Users of a desktop plotter clamp their own pens in this part, upright, by hand and without tools. Barrels are 9 to 13 mm in diameter. It's fixed to a flat aluminium plate behind it, which has two M3 threads 27.5 mm apart, one above the other on the pen's centre line and 3 mm deep. The pen's axis should move as little as possible, front to back, when a thinner or thicker pen is fitted, since that shifts the drawing. Writing pushes the pen up with about 2 N, and a careless hand can press down with 50 N. The yearly number is 400.

A V groove centres any barrel sideways. At 120° the axis moves 1.15 mm forward per millimetre of radius, 2.3 mm from the thinnest pen to the thickest; a 90° V would move it 2.8 mm. A collar 12 mm high surrounds the pen, with an M3 thread in its 3.5 mm front wall for a thumbscrew. The opening is 16 mm wide and takes barrels of 8 to 15 mm.

The base is 44 x 20 x 7 mm. Its two countersunk screws sit behind the pen, one on each side of the collar, where a key reaches them from the front. Their heads end 3.5 mm from the plate, and a 9 mm barrel clears them by 0.2 mm.

It's sawn from 6061 flat bar, milled and anodised. The opening runs right through and its corners have a 3.5 mm radius, so a cutter can work from both ends.

The model, in CadQuery:

```python
"""Pen holder. The tool plate lies on z = 0; the pen lies along y."""

from math import radians, tan
import cadquery as cq

CLEAR = {2: 2.4, 3: 3.4, 4: 4.5, 5: 5.5}
SUNK_D = 6.72  # countersunk M3 head, ISO 10642
HOLDER_W = 20
HOLDER_L = 44
HOLDER_BASE = 7
HOLDER_R = 4
VEE_APEX, VEE_ANGLE, VEE_W, VEE_R = 3, 120, 16, 3.5
COLLAR_H, COLLAR_IN, COLLAR_OUT = 12, 20, 23.5
HOLDER_SCREWS, HOLDER_SEAT, HOLDER_BORE = (-10.5, 17), 3.5, 8  # behind the pen
BASE = (True, True, False)


def both_halves(half):
    return half + [(-x, y) for x, y in reversed(half)]


def pen_opening():
    vee_top = VEE_APEX + VEE_W / 2 / tan(radians(VEE_ANGLE / 2))
    apex = (0, VEE_APEX)
    sides = both_halves([(VEE_W / 2, vee_top), (VEE_W / 2, COLLAR_IN)])
    return cq.Sketch().polygon([apex, *sides, apex]).vertices().fillet(VEE_R)


part = (
    cq.Workplane("XY")
    .box(HOLDER_W, COLLAR_H, COLLAR_OUT, centered=BASE)
    .edges("|Y and >Z")
    .fillet(HOLDER_R)
    .union(cq.Workplane("XY").box(HOLDER_W, HOLDER_L, HOLDER_BASE, centered=BASE))
    .cut(cq.Workplane("XZ").placeSketch(pen_opening()).extrude(HOLDER_L, both=True))
)

seat = cq.Workplane("XY", origin=(0, 0, HOLDER_SEAT))
screws = [(0, y) for y in HOLDER_SCREWS]
part = part.copyWorkplane(seat).pushPoints(screws).circle(HOLDER_BORE / 2).cutBlind(HOLDER_BASE)
part = part.copyWorkplane(seat).pushPoints(screws).cskHole(CLEAR[3], SUNK_D, 90)

result = (
    part.copyWorkplane(cq.Workplane("XY", origin=(0, 0, COLLAR_OUT)))
    .pushPoints([(0, 0)])
    .hole(3, COLLAR_OUT - COLLAR_IN)  # M3 for the thumbscrew
)
```
